In the handle of an air tool, a lever pushes this part upward to let air at 6.2 bar down through a throat, and a spring and the air push it back to seal. Heights are from the wide edge of the seat, a 118° cone narrowing from 9 to 5.2 mm: the throat ends 2.2 below, a guide bore of 4.5 mm runs from 6.2 to 16.8 below, and the released lever's face crosses the axis 24.8 below at a slope of 24°; above, a spring with a 4.5 mm inside and 6.3 mm outside diameter is 20.4 long at 36 N and backs onto a stop 21.6 up. Open, it is lifted 4.2 mm and must leave at least the area of a 4 mm bore, with no leak past the guide; starting takes 54 N, the air is oily, and 6,000 a year are wanted.

Sealing and guiding are separate jobs here, so the stem carries two O-rings in turned grooves. It is free-cutting steel 11SMnPb30, blackened.

The upper ring, 1.5 mm cord on a 3.5 mm groove, lands on the cone. A 6.8 mm collar, 1 mm thick, backs it and takes the spring, and a 3.8 mm pilot keeps the spring central. Below the ring a 2.8 mm waist, 5.5 mm long, rises into the 5.2 mm throat when the valve opens. That leaves 15 mm², equal to a 4.4 mm bore.

The shank is 4.46 mm, free in its guide, with a 1 mm cord ring that stays inside the bore through the whole lift. The sloping lever pushes sideways with about 54 × tan 20° = 20 N. Even 10 mm up, at the 2.8 mm ring groove, bending stays under 100 N/mm².

The lower end is domed at 4 mm radius to slide on the lever, with a 50° slant on one side.

CAD program (CadQuery, mm):

```python
"""Valve stem, upright, with z = 0 at the tip of its domed end, 23.2 mm below the seat's wide edge when shut.

Constants ending in _X and _Z are places in the tool, whose z = 0 lies 3.3 mm above that edge.
"""

from math import asin, cos, radians, sin, tan
import cadquery as cq

VALVE_X = 73.5
SEAT_Z = -3.3
CHAMBER_D = 9
CORD = 1.5
LEVER_X = 89
LEVER_Z = -15
LEVER_SLOPE = 24
WEB_DROP = 5.7
STEM_D = 4.46
WAIST_D = 2.8
SEAT_RING_D = 3.5
SEAL_AT = 10.5
SEAL_W = 1.3
STEM_DOME, STEM_SLANT, SLANT_FROM = 4, 50, -0.2  # domed beside the slant, so that it lifts alike at any turn
STEM_GAP = 1.6  # the released lever stands clear, so that the valve always seats
STEM_Z = STEM_GAP + LEVER_Z - WEB_DROP / cos(radians(LEVER_SLOPE)) - (LEVER_X - VALVE_X) * tan(radians(LEVER_SLOPE))
SEAT_RING_Z = SEAT_Z - 0.55
RING_AT, SPRING_Z = SEAT_RING_Z - STEM_Z, SEAT_RING_Z + 1.75
STEM_OUT = [(STEM_D, RING_AT - 2), (4.8, RING_AT - 1.4), (4.8, RING_AT), (6.8, RING_AT), (6.8, SPRING_Z - STEM_Z)]
STEM_GROOVES = [(WAIST_D, SEAL_AT - SEAL_W / 2, SEAL_AT + SEAL_W / 2), (WAIST_D, RING_AT - 6.9, RING_AT - 1.4),
                (SEAT_RING_D, RING_AT - CORD / 2, RING_AT + CORD / 2)]  # for the stem's seal, the air and the seat's ring
SPRING_PILOT, SPRING_PILOT_L = 3.8, 4.5


def dome_point(angle):
    """The (radius, z) point of the domed end at an angle (in radians) from the axis."""
    return STEM_DOME * sin(angle), STEM_DOME * (1 - cos(angle))


dome_edge = asin(STEM_D / 2 / STEM_DOME)

stem = (
    cq.Workplane("XZ")
    .moveTo(0, 0)
    .threePointArc(dome_point(dome_edge / 2), dome_point(dome_edge))
    .polyline([(d / 2, z) for d, z in STEM_OUT], includeCurrent=True)
    .lineTo(0, STEM_OUT[-1][1])
    .close()
    .revolve(360, (0, 0, 0), (0, 1, 0))
    .faces(">Z").workplane()
    .circle(SPRING_PILOT / 2)
    .extrude(SPRING_PILOT_L)
)

for d, start, end in STEM_GROOVES:
    groove = cq.Workplane("XY", origin=(0, 0, start)).circle(CHAMBER_D / 2).circle(d / 2).extrude(end - start)
    stem = stem.cut(groove)

slant = (
    cq.Workplane("XZ")
    .polyline([(SLANT_FROM, 0), (-STEM_D, 0), (-STEM_D, (STEM_D + SLANT_FROM) * tan(radians(STEM_SLANT)))])
    .close()
    .extrude(STEM_D, both=True)
)

result = stem.cut(slant)
```
